- Outer side of a gantry's welded truck and its column. Datum: truck middle (u) and foundation top (z), in mm.
- 25 mm axles at (-500, 180) and (555, 180), 1 kN each on this side. Wheels are 110 mm across.
- End plates at u = ±685. Roof channels end at z = 455, from -685 to -155 and 275 to 685. Between these, the beam's flange lies on z = 772.
- Motor (118 long) and reducer (90 long, 114 across) stand upright at u = 0, from z = 290. They and the wheels must come out sideways.
- Roller nuts at u = ±645, z = 150, need access.
- A 32 mm spring passes at (0, 144).
- M5 cover screw at (230, 485).
- The brake bends 1,250 mm at most.
- 240 a year.

At 1,370 mm this side is too long to be folded with the truck's roof, so it stays a flat plate. Truck side and column side are one piece, and the beam's load reaches the axles without crossing a weld in this wall. Laser cutting makes the outline and every opening in one go, in 8 mm S235.

A window of 330 x 270 mm passes the motor and the reducer one after the other. Two windows of 130 x 130 mm near the ends pass a 110 mm wheel and give a way to the roller nuts. At the rear axle, 27.5 mm of plate remains between its finished hole and the window.

The spring gets a 44 mm hole, 6 mm clear all round. The lower edge lies at z = 100. The axle holes are reamed in line once the truck is welded, because welding would pull finished holes out of line. Lasered at their finished 25 mm, they would leave nothing to ream: the laser cuts them at 23 mm, for 1 mm of stock all round, and the inner wall's designer is asked for the same 23 mm. This stock is too much for a reamer, which would also follow a hole that is out of line, so both walls are first bored in line to 24.7 mm, and the reamer takes the last 0.3 mm.

The model, in build123d:

```python
"""Outer wall."""

from build123d import *

MODULE = 2
PINION_TEETH = 20
PINION_R = MODULE * PINION_TEETH / 2
RACK_BACK = 23
RAIL_H = 105
RAIL_WEB = 12
PAD_T = 20
RAIL_TOP = PAD_T + RAIL_H
TRUCK_Y = 155
TRUCK_L = 1390
TRUCK_LOW = 100
TRUCK_TOP = 505
WALL_T = 8
END_T = 10
DECK_LEG = 50
WALL_END = TRUCK_L / 2 - END_T
COLUMN_D, COLUMN_TOP, FLANGE_T = 430, 790, 18
COLUMN_Y = (-TRUCK_Y, COLUMN_D - TRUCK_Y)
DRIVE_WINDOW, DRIVE_WINDOW_AT = (330, 270), (45, 325)  # motor and reducer come out through it
WHEEL_WINDOW, WHEEL_WINDOW_AT = (130, 130), (600, 285)  # to change a wheel and to reach the rollers' nuts
COVER_LIP_SCREW_Z = 485
COVER_MID_SCREW = 230
AXLE_Y = (-500, 555)
AXLE_D = 25
AXLE_STOCK = 1  # all round, left by the laser for boring and reaming
WHEEL_D = 110
AXLE_Z = RAIL_TOP + WHEEL_D / 2
SHOULDER_L, SWING_FLOAT = 12, 0.2
SWING_T = SHOULDER_L - SWING_FLOAT
TRAVEL_DRIVE = (RAIL_WEB / 2 + RACK_BACK + PINION_R, 0, 150)
SPRING_PORT = 44
CUT = Mode.SUBTRACT


def pierce(d, *points):
    """Round holes in the open sketch."""
    with Locations(*points):
        Circle(d / 2, mode=CUT)


def window(size, radius, *points):
    """Rounded openings in the open sketch."""
    with Locations(*points):
        RectangleRounded(*size, radius, mode=CUT)


def outline(*points):
    """A face through corners (u, v) or (u, v, radius), on the xy plane."""
    area = sum(a[0] * b[1] - b[0] * a[1] for a, b in zip(points, points[1:] + points[:1]))
    with BuildSketch() as face:
        Polygon(*[p[:2] for p in points][:: 1 if area > 0 else -1], align=None)
        for u, v, radius in (p for p in points if len(p) == 3):
            fillet(face.vertices().sort_by_distance((u, v, 0))[0], radius)
    return face.sketch


def truck_wall(low):
    """A side of truck and column in one: u along the rail, v the height. The axle holes are as lasered; they are bored and reamed in line after welding."""
    sill, top = TRUCK_TOP - DECK_LEG, COLUMN_TOP - FLANGE_T
    with BuildSketch() as wall:
        add(outline((-WALL_END, low), (WALL_END, low), (WALL_END, sill), (COLUMN_Y[1], sill), (COLUMN_Y[1], top), (COLUMN_Y[0], top), (COLUMN_Y[0], sill), (-WALL_END, sill)))
        pierce(AXLE_D - 2 * AXLE_STOCK, *[(y, AXLE_Z) for y in AXLE_Y])
    return wall.sketch


with BuildPart() as wall:
    with BuildSketch():
        add(truck_wall(TRUCK_LOW))
        window(DRIVE_WINDOW, 30, DRIVE_WINDOW_AT)
        window(WHEEL_WINDOW, 20, *[(s * WHEEL_WINDOW_AT[0], WHEEL_WINDOW_AT[1]) for s in (-1, 1)])
        pierce(SPRING_PORT, (0, TRAVEL_DRIVE[2] - SWING_T / 2))
        pierce(5, (COVER_MID_SCREW, COVER_LIP_SCREW_Z))
    extrude(amount=WALL_T)

result = wall.part
```
